- Ends the lengthwise travel of a floating tabletop by meeting a buffer on the carriage below.
- Two per table, one at each end of a steel side beam: 400 a year.
- Datum: the beam's inner face and the tabletop's underside.
- Buffer: 40 mm wide, from 29 to 69 mm inward of the beam; it stands from 9 to 25 mm below the tabletop.
- The top must stop 850 mm from its middle place. The buffer's face then lies 25 mm in from the beam's end.
- Blow: 25 J, taken up in about 5.8 mm of buffer.
- Parts of the slide pass 26 mm below the tabletop.
- The slide's track, 25 mm thick, is screwed to the beam's inner face after welding. It ends 25 mm in from the beam's foot end, and its top is 12.5 mm below the tabletop.
- At the head end a tapped M8 hole for the side rail comes through the beam's inner face, 22 mm in from the end and 20.5 mm below the tabletop. Its screw reaches 14 mm into the 25 mm beam from outside.

A buffer that takes 25 J in 5.8 mm pushes back with roughly 2 × 25 / 0.0058 = 8.6 kN at the end. The buffer's middle is 49 mm from the beam, so the stop is a short cantilever with 420 N m at its root.

A 25 mm square bar has a section modulus of 25³ / 6 = 2600 mm³, which gives about 160 MPa. S355 carries that with a factor of two. The same 25 mm puts the striking face where the travel needs it when the bar is flush with the beam's end, and leaves 1 mm over the slide's parts.

So the piece is a length of square bar, 69 mm long to cover the whole buffer. It is sawn, milled at one end, welded to the beam and painted with it. It has no holes or screws that repeated blows could loosen.

A plain sawn end can't be welded soundly. The bar's top and outer face are flush with the beam, and at the foot end the track touches the lower half of a plain bar's striking face, which leaves no room for a bead on the side where the blow pulls. So the four edges of the welded end are bevelled by 8 mm at 45°, and the grooves are filled and ground flush. One face is also cut back 1 mm over the 27 mm next to the beam; the buffer only starts at 29 mm. At the foot end this is the striking face, and the cut clears the track by 1 mm. The head stop is the same piece, set the same way round, so its cut lies on the outer side, where it does no harm. That leaves a modulus of about 2350 mm³ at the root and 180 MPa, still a factor of about two.

A side rail's hole that comes through behind the head stop opens into the weld. The beam's designer is asked to make that hole blind, drilled 20 mm deep from outside; its screw reaches only 14 mm.

CAD program (CadQuery, mm):

```python
"""End stop, in the table's coordinates: the beam's inner face is at y = 279 and the tabletop's underside at z = 958. x runs across the bar from the face that is cut back: the foot stop's striking face, and the head stop's outer one."""

import cadquery as cq

LONG_TRAVEL = 850
BUFFER_L = 15
STOP_BAR = (150, 40, 20)
STOP_BAR_EDGE = 10
BEAM = ((-708, 778), (-250, 250), (838, 928))
BEAM_BAR_T = 20
SIDE_BEAM = ((-985, 945), (279, 304), (889, 958))
TOP_Z = 958
TRACK_CUT, WELD_BEVEL = (1, 27), 8  # depth and length of the cut that clears the slide's track, and the bevel round the welded end


def middle(span):
    return (span[0] + span[1]) / 2


def size(span):
    return span[1] - span[0]


BEAM_INSIDE = BEAM[1][1] - BEAM_BAR_T
STOP = (size(SIDE_BEAM[0]) - STOP_BAR[0]) / 2 - BUFFER_L - LONG_TRAVEL  # edge of the end stops
STOP_BAR_Y = BEAM_INSIDE + BEAM_BAR_T / 2 + STOP_BAR_EDGE - STOP_BAR[1] / 2


def block(x, y, z):
    return cq.Workplane("XY", origin=(middle(x), middle(y), middle(z))).box(size(x), size(y), size(z))


result = (
    block((0, STOP), (STOP_BAR_Y - STOP_BAR[1] / 2, SIDE_BEAM[1][0]), (TOP_Z - STOP, TOP_Z))
    .cut(block((0, TRACK_CUT[0]), (SIDE_BEAM[1][0] - TRACK_CUT[1], SIDE_BEAM[1][0]), (TOP_Z - STOP, TOP_Z)))
    .faces(">Y")
    .edges()
    .chamfer(WELD_BEVEL)  # the weld fills these grooves, and is ground flush
)
```
